Rolling link from a robot's elbow to its wrist, 2,000 a year. Datum: rear face on the roll axis; x forward, y left, z up, mm.
- Rear: 104 pilot, 3 deep; behind it a 76 bore to x 23 for the leads' liner; sixteen M5 on a 90 circle from 11.25°.
- Front face x 402: M6 at (−40, ±42/±54) and (−108, ±51.5), M5 at (−110, ±5.5); 5 mm dowels (−66, −52), (−70, 55).
- Motor against x 388, axis (−73.1, −6): 50 pilot, M5 on 70.
- Layshaft (−58.4, 37.4): 26 x 8 bearing, 22 x 5 seal.
- Second drive on y −37, (x, z): M5 (172, 51), (195, −46), (223, −46); 6 mm dowels (182, 51), (209, −46).
- Lead grommet there: 25 bore (248, −35).
- Side cover at y −80: M4 at x 32/127/242/357, z ±60/60/59/57.
- Hose pipe, 53 outside, ends at x 340, sealed; beyond x 344 keep y > −29 open.
- Tool lines' bracket on the neck's left face, y −29.5, (x, z): M5 (368, 30), (368, 48).
- 420 N m sideways bending at the front.

Weight here loads every joint behind it, so I use A356 aluminium, sand-cast round cores and heat-treated to T6. The hose pipe needs a closed tube and the motors an open bay, so the section is a tube on the left with a bay beside it, open to the right.

The tube stops at x 344. From there one neck carries the whole wrist, so its floor and flanges thicken on the inside. I estimate a sideways section modulus of 20,500 mm³, and 420 N m then gives 20 MPa.

The end wall is 14 mm thick. It holds the motor's pilot and the layshaft's bearing, bored in one set-up from the front, so their distance to the wrist's gears stays true. Gussets rise behind its outer corners, where the M6 corner screws pull. In the tube's end a groove holds an O-ring that grips the hose pipe, and a cast funnel leads the pipe in. Milling comes from three sides, and the outside is painted.

CAD program (CadQuery, mm):

```python
"""Forearm. The rear face, the brief's datum, lies at x = 258 here; y and z are the brief's. J4 is the roll axis, J5 and J6 are the wrist's."""

import math
import cadquery as cq

PASSAGE, ARM_PASSAGE = 57, 50  # clear way for tool lines through the wrist and through the forearm
STOCK = 3  # on cast faces that are machined
LEAD_IN = 0.5
MILLED_PLAY = 0.02  # a seat over 100 is beyond the boring head, so it is finish-milled to the middle of H7 and gauged
DRAFT = math.tan(math.radians(1.5))  # of a pattern
PITCH = {3: 0.5, 4: 0.7, 5: 0.8, 6: 1, 8: 1.25, 10: 1.5, 12: 1.75}
TAP_DRILL = {3: 2.5, 4: 3.3, 5: 4.2, 6: 5, 8: 6.8, 10: 8.5, 12: 10.2}
CLEAR = {3: 3.4, 4: 4.5, 5: 5.5, 6: 6.6, 8: 9, 10: 11, 12: 13.5, 16: 18}
CENTRE = ((0, 0),)


def top(z):
    """Looks up; sketched in (x, y)."""
    return cq.Plane((0, 0, z), (1, 0, 0), (0, 0, 1))


def right(y, x=0, z=0):
    """Looks toward -y; sketched in (x, z)."""
    return cq.Plane((x, y, z), (1, 0, 0), (0, -1, 0))


def left(y, x=0):
    """Looks toward +y; sketched in (x, -z)."""
    return cq.Plane((x, y, 0), (1, 0, 0), (0, 1, 0))


def front(x):
    """Looks toward +x; sketched in (y, z)."""
    return cq.Plane((x, 0, 0), (0, 1, 0), (1, 0, 0))


def back(x):
    """Looks toward -x; sketched in (y, -z)."""
    return cq.Plane((x, 0, 0), (0, 1, 0), (-1, 0, 0))


def polar(radius, angle, about=(0, 0)):
    return about[0] + radius * math.cos(math.radians(angle)), about[1] + radius * math.sin(math.radians(angle))


def circle_of(diameter, count, start=0, about=(0, 0)):
    return [polar(diameter / 2, start + 360 * k / count, about) for k in range(count)]


def grid(xs, ys):
    return [(x, y) for x in xs for y in ys]


def spans(circles):
    """The straight runs of a belt laid anticlockwise round circles (x, y, r); r < 0 is a hollow."""
    runs = []
    for (x0, y0, r0), (x1, y1, r1) in zip(circles, [*circles[1:], circles[0]]):
        out = math.degrees(math.atan2(y1 - y0, x1 - x0) - math.acos((r0 - r1) / math.hypot(x1 - x0, y1 - y0)))
        runs.append((polar(r0, out, (x0, y0)), polar(r1, out, (x1, y1))))
    return runs


def belt(plane, circles, inset=0):
    """The outline of that belt, drawn on the plane."""
    runs = spans([(x, y, r - inset) for x, y, r in circles])
    outline = cq.Workplane(plane).moveTo(*runs[0][0])
    for (_, b), (c, _) in zip(runs, [*runs[1:], runs[0]]):
        outline = outline.lineTo(*b).tangentArcPoint(c, relative=False)
    return outline.close()


def rounded(corners):
    """The belt circles of an anticlockwise polygon with corners (x, y, radius)."""
    circles = []
    for k, (x, y, r) in enumerate(corners):
        a, b = ((cq.Vector(*corners[i % len(corners)][:2]) - cq.Vector(x, y)).normalized() for i in (k - 1, k + 1))
        turn = b.cross(a).z
        centre = cq.Vector(x, y) + (a + b) * (r / abs(turn))
        circles.append((centre.x, centre.y, math.copysign(r, turn)))
    return circles


def oblong(x0, x1, y0, y1, r):
    return rounded([(x0, y0, r), (x1, y0, r), (x1, y1, r), (x0, y1, r)])


def lofted(sections, ruled=False):
    return cq.Workplane(obj=cq.Solid.makeLoft([s.val() for s in sections], ruled))


def drafted(circles, *heights):
    """An upright prism through those heights that is widest at z = 0."""
    return lofted([belt(top(h), circles, abs(h) * DRAFT) for h in heights], ruled=True)


def turned(plane, profile):
    """A body of revolution about the plane's normal, from (diameter, height) corners."""
    section = cq.Workplane(cq.Plane(plane.origin, plane.yDir, plane.xDir))
    return section.polyline([(d / 2, h) for d, h in profile]).close().revolve(360, (0, 0), (0, 1))


def plug(plane, *steps):
    """A solid body of revolution through (diameter, height) steps."""
    return turned(plane, [(0, steps[0][1]), *steps, (0, steps[-1][1])])


def pointed(*steps):
    """A hole through (diameter, height) steps that ends in the drill's point."""
    d, bottom = steps[-1]
    return turned(top(0), [(0, steps[0][1]), *steps, (0, bottom - d / 2 * math.tan(math.radians(20)))])


# Each cut is a tool in the frame of its side, and the points where it is used.


def pocket(circles, depth, start=0, blend=0):
    """blend: radius between floor and wall."""
    room = belt(top(start - depth), circles).extrude(depth)
    return (room.edges("<Z").fillet(blend) if blend else room), CENTRE


def faced(circles, level=0, stock=STOCK + 3):
    return pocket(circles, stock, level + stock)


def zero_mark(inner, outer, angle, about=(0, 0), start=0):
    """A radial notch, 2 wide and deep. Each axis has a pair that takes one blade at its zero; that fixes the motor's turn, and the encoder the rest"""
    return pocket([(*polar(r, angle, about), 1) for r in (inner, outer)], 2, start)


def recess(d, depth, at=CENTRE, start=0):
    return plug(top(0), (d, start), (d, start - depth)), at


def undercut(d, depth, start=0):
    """A bore that a disc cutter makes behind a lip."""
    return recess(d, depth, start=start)


def seat(d, depth, at=CENTRE, start=0):
    """A locating bore with a lead-in."""
    d += MILLED_PLAY * (d > 100)
    return plug(top(0), (d + 2 * LEAD_IN, start), (d, start - LEAD_IN), (d, start - depth)), at


def drilled(d, depth, at=CENTRE, start=0):
    return pointed((d, start), (d, start - depth)), at


def sunk(d, depth, at=CENTRE, start=0):
    """A counterbore or spot face."""
    return recess(d, depth, at, start)


def reamed(d, depth, at=CENTRE, start=0):
    end = start - depth
    return pointed((d, start), (d, end), (d - 0.2, end), (d - 0.2, end - 1.5)), at


def tapped(m, depth, at=CENTRE, start=0):
    end = start - depth
    return pointed((m, start), (m, end), (TAP_DRILL[m], end), (TAP_DRILL[m], end - 3 * PITCH[m])), at


def machine(part, sides):
    """Takes a table of cuts out of the part."""
    for plane, cuts in sides.values():
        tools = [tool.val().moved(plane.location * cq.Location((x, y, 0))) for tool, at in cuts for x, y in at]
        part = part.cut(cq.Workplane().newObject(tools))
    return part


PULL_DOWEL = (6, 16)
GROOVE_DEPTH = 1.2
MOTOR_PILOT, MOTOR_CIRCLE = 50, 70
GEAR_MODULE = 0.8
PINION, LAY_PINION, J5_WHEEL, J6_WHEEL = 32, 24, 56, 44  # teeth


def centres(a, b):
    return GEAR_MODULE * (a + b) / 2


HYPOID_OFFSET = 28
J4_BORE = 76
J4_PILOT = 104
J4_BOLTS = circle_of(90, 16, 11.25)
TOOL_PIPE_D = ARM_PASSAGE + 3
FORE_START = 258
TUBE_END, FORE_WALL, FORE_END, FORE_SIDE, BAY_FLOOR = 602, 646, 660, -80, -37
FORE_ROWS = [(FORE_START + 4, 72, 72, 66), (330, 68, 71, 62), (420, 60, 70, 54), (520, 52, 68, 48), (FORE_WALL + 2, 42, 65, 40)]  # x, left side, half height, corner radius
CASE_SIDE = -33
CASE_OUTER = -120
CASE_HALF = 63
NECK_FACE, NECK_FLOOR, NECK_ROOM, NECK_RAMP, NECK_BLEND = -29.5, -42, (-42, 45), (545, 588), 1.5
GUSSET_X, GUSSET_Y, GUSSET_Z, GUSSET_BLEND, BAY_HALF = 626, -99, 53, 3, 59  # under the side cover each flange rises in a gusset, which backs the end wall up to its corner screw
SIDE_COVER_HOLES = [(x, side * z) for x, z in ((290, 60), (385, 60), (500, 59), (615, 57)) for side in (-1, 1)]
PIPE_SEAT = (578, 598)
PIPE_O_RING_X = 590
TUBE_FLOOR = -31
GROMMET_SEAT, GROMMET_FLANGE, GROMMET_AT = 25, 30, (506, -35)
J5_PINION_AT, J6_PINION_AT = (-89, HYPOID_OFFSET), (-94, -HYPOID_OFFSET)  # (y, z) of the wrist's two pinions, from which the motor and the layshaft are set out
J6_MOTOR_ANGLE = 46.5
LAY_ANGLE = 17
J6_MOTOR_AT = polar(centres(PINION, J6_WHEEL), J6_MOTOR_ANGLE, J6_PINION_AT)
LAYSHAFT_AT = polar(centres(LAY_PINION, J5_WHEEL), LAY_ANGLE, J5_PINION_AT)
BLOCK_START = 424
BLOCK_END = 488
LAY_BEARING = (10, 26, 8)
LAY_SEAL = (13, 22, 5)
BLOCK_HOLES, BLOCK_DOWELS = [(430, 51), (453, -46), (481, -46)], [(440, 51), (467, -46)]  # x, z; the dowels are pulled before the block slides back
CASE_REAR_HOLES, CASE_FRONT_HOLES, CASE_DOWELS = grid((-110,), (-5.5, 5.5)), grid((-40,), (-54, -42, 42, 54)), [(-66, -52), (-70, 55)]
CASE_CORNER_HOLES = grid((-108,), (-51.5, 51.5))


def forearm_section(x, side, half, r):
    edge = FORE_SIDE - STOCK
    return belt(front(x), rounded([(edge, 2 - half, 3), (side - 2, -half - 1, r), (side + 2, 0, 40), (side - 2, half + 1, r), (edge, half - 2, 3), (edge - 2, 0, 40)]))


def end_wall():
    """As cast."""
    wall = [(CASE_OUTER + 1, -CASE_HALF, 12), (CASE_SIDE - 1, -CASE_HALF, 6), (CASE_SIDE + 1, 0, 40), (CASE_SIDE - 1, CASE_HALF, 6), (CASE_OUTER + 1, CASE_HALF, 12), (CASE_OUTER - 1, 0, 40)]
    return belt(front(FORE_WALL - 10), rounded(wall)).extrude(40).intersect(drafted(oblong(FORE_WALL - 4, FORE_END + 4, -140, 0, 4), -70, 0, 70))


def gussets():
    """As cast."""
    side = rounded([(GUSSET_X - 4, FORE_SIDE + 4, 1), (GUSSET_X - 4, FORE_SIDE - 2, 1), (GUSSET_X + 5, FORE_SIDE - 4, 8), (FORE_WALL - 4, GUSSET_Y - 1, 2), (FORE_WALL + 4, GUSSET_Y - 1, 1), (FORE_WALL + 4, FORE_SIDE + 4, 1)])
    lower, upper = (belt(top(z0), side).extrude(z1 - z0) for z0, z1 in ((-BAY_HALF, NECK_ROOM[0] + 1.5), (NECK_ROOM[1] - 1.5, BAY_HALF)))
    return lower.union(upper)


def forearm_body():
    body = lofted([forearm_section(*row) for row in FORE_ROWS])
    # the tube ends short of the wrist, so that tool lines can follow J5
    body = body.cut(lofted([belt(top(z), oblong(TUBE_END, 720, NECK_FACE, 120, 14), -abs(z) * DRAFT) for z in (-80, 0, 80)], ruled=True))
    # the rear corners are swept in to the round of the J4 ring
    body = body.cut(turned(front(FORE_START), [(146, 0), (146, 4), (210, 18), (260, 60), (260, 0)]))
    ring = plug(front(FORE_START), (145, -6), (150, 8), (132, 30))
    body = body.union(ring.intersect(drafted(oblong(FORE_START - 4.5, 300, -90, 90, 4), -80, 0, 80)))
    return body.union(end_wall()).union(gussets())


def forearm_core():
    # motor bay and its print, less the neck's floor, the screw bosses and the pad of the motor block
    (low, high), (start, end), wall = NECK_ROOM, NECK_RAMP, FORE_WALL - STOCK
    bay = [(284, -58, 10), (start, -55, 40), (end, low - 0.5, 40), (wall, low - 0.5, 10), (wall, high + 0.5, 10), (end, high + 0.5, 40), (start, 55, 40), (284, 58, 10)]
    core = belt(right(BAY_FLOOR + 1), rounded(bay)).extrude(54)
    neck = [(start - 20, BAY_FLOOR + 3, 1), (end, NECK_FLOOR + 0.5, 40), (660, NECK_FLOOR + 0.5, 1), (660, -20, 1), (start - 20, -20, 1)]
    core = core.cut(belt(top(-60), rounded(neck)).extrude(120))
    for x, z in SIDE_COVER_HOLES[:-2]:
        core = core.cut(plug(right(FORE_SIDE, x, z), (12, -16), (16, -12), (16, 12)))
    core = core.cut(belt(right(BAY_FLOOR + 2), oblong(BLOCK_START - 2, BLOCK_END + 1, -53, 70, 4)).extrude(4))
    core = core.cut(plug(right(BAY_FLOOR, *GROMMET_AT), (GROMMET_FLANGE + 2, -2), (GROMMET_FLANGE, 2)))
    mouth = rounded([(280, -140, 8), (FORE_WALL + 2, -140, 2), (FORE_WALL + 2, FORE_SIDE - 2, 2), (280, FORE_SIDE - 2, 8)])
    core = core.union(drafted(mouth, -BAY_HALF, 0, BAY_HALF).cut(end_wall()))
    core = core.cut(gussets())
    # the passage, with a funnel that leads the tool pipe into its seat
    core = core.union(plug(front(0), (6, FORE_START - 45), (PASSAGE, FORE_START - 40), (PASSAGE, PIPE_SEAT[0] + 1), (TOOL_PIPE_D + 1, PIPE_SEAT[0] + 4),
                           (ARM_PASSAGE - 4, PIPE_SEAT[0] + 8), (ARM_PASSAGE - 4, 630), (6, 635)))
    rows = ((280, 60, 56, 44), (420, 50, 55, 39), (560, 39, 50, 33), (PIPE_SEAT[0] + 2, 37, 48, 32))
    return core.union(lofted([belt(front(x), oblong(TUBE_FLOOR, side, -half, half, r)) for x, side, half, r in rows], ruled=True))


BAY_DEPTH = BAY_FLOOR - FORE_SIDE
FOREARM_CUTS = {
    "side": (right(FORE_SIDE), [
        pocket(oblong(FORE_WALL - 24, FORE_WALL, -86, 86, 11), GUSSET_Y - FORE_SIDE + 43, 43, GUSSET_BLEND),
        pocket(oblong(250, GUSSET_X, -86, 86, 11), 7, 7, GUSSET_BLEND),
        *(pocket(oblong(GUSSET_X - 10, FORE_WALL, z, z + 20, 5.3), FORE_SIDE - GUSSET_Y + 2, FORE_SIDE - GUSSET_Y + 2, NECK_BLEND) for z in (GUSSET_Z, -GUSSET_Z - 20)),
        pocket(oblong(GUSSET_X - 10, FORE_WALL, *NECK_ROOM, 7.5), NECK_FLOOR - GUSSET_Y + 2, FORE_SIDE - GUSSET_Y + 2),
        pocket(oblong(BLOCK_START - 29, BLOCK_END + 5, -54, 59.5, 7.5), BAY_DEPTH),
        sunk(GROMMET_FLANGE + 2, 3, [GROMMET_AT], 3 - BAY_DEPTH),
        seat(GROMMET_SEAT, 28, [GROMMET_AT], -BAY_DEPTH),
        tapped(4, 10, SIDE_COVER_HOLES),
        tapped(5, 12, BLOCK_HOLES, -BAY_DEPTH),
        reamed(PULL_DOWEL[0], 6, BLOCK_DOWELS, -BAY_DEPTH)]),
    "back": (back(FORE_START), [faced(oblong(-110, 110, -110, 110, 30)), seat(J4_PILOT, 3), recess(J4_BORE, 20, start=-3), tapped(5, 13.5, J4_BOLTS, -3), zero_mark(67, 75, -90)]),
    "front": (front(FORE_END), [
        faced(oblong(-155, 5, -100, 100, 30)),
        seat(MOTOR_PILOT, FORE_END - FORE_WALL + 1, [J6_MOTOR_AT]),
        seat(LAY_BEARING[1], LAY_BEARING[2], [LAYSHAFT_AT]),  # its shoulder and the wrist case hold the bearing between them
        seat(LAY_SEAL[1], LAY_SEAL[2], [LAYSHAFT_AT], -LAY_BEARING[2]),
        drilled(14, 12, [LAYSHAFT_AT], -LAY_BEARING[2] - LAY_SEAL[2]),
        undercut(ARM_PASSAGE, 20, PIPE_SEAT[1] + 19 - FORE_END),
        undercut(TOOL_PIPE_D + 0.2, PIPE_SEAT[1] - PIPE_SEAT[0], PIPE_SEAT[1] - FORE_END),
        undercut(TOOL_PIPE_D + 2 * GROOVE_DEPTH, 2, PIPE_O_RING_X + 1 - FORE_END),
        drilled(CLEAR[5], 14.2, CASE_REAR_HOLES),
        drilled(CLEAR[6], 14.2, CASE_CORNER_HOLES),
        tapped(5, 16, circle_of(MOTOR_CIRCLE, 4, 45, J6_MOTOR_AT)),
        tapped(6, 13, CASE_FRONT_HOLES),
        reamed(5, 6, CASE_DOWELS)]),
}
FOREARM_TAPS = {"neck": (left(NECK_FACE, TUBE_END + 24), [tapped(5, 7.5, grid((0,), (-30, -48)))])}  # for the bracket of the tool's lines
body = forearm_body()
core = forearm_core()
sides = FOREARM_CUTS | FOREARM_TAPS

result = machine(body.cut(core), sides)
```
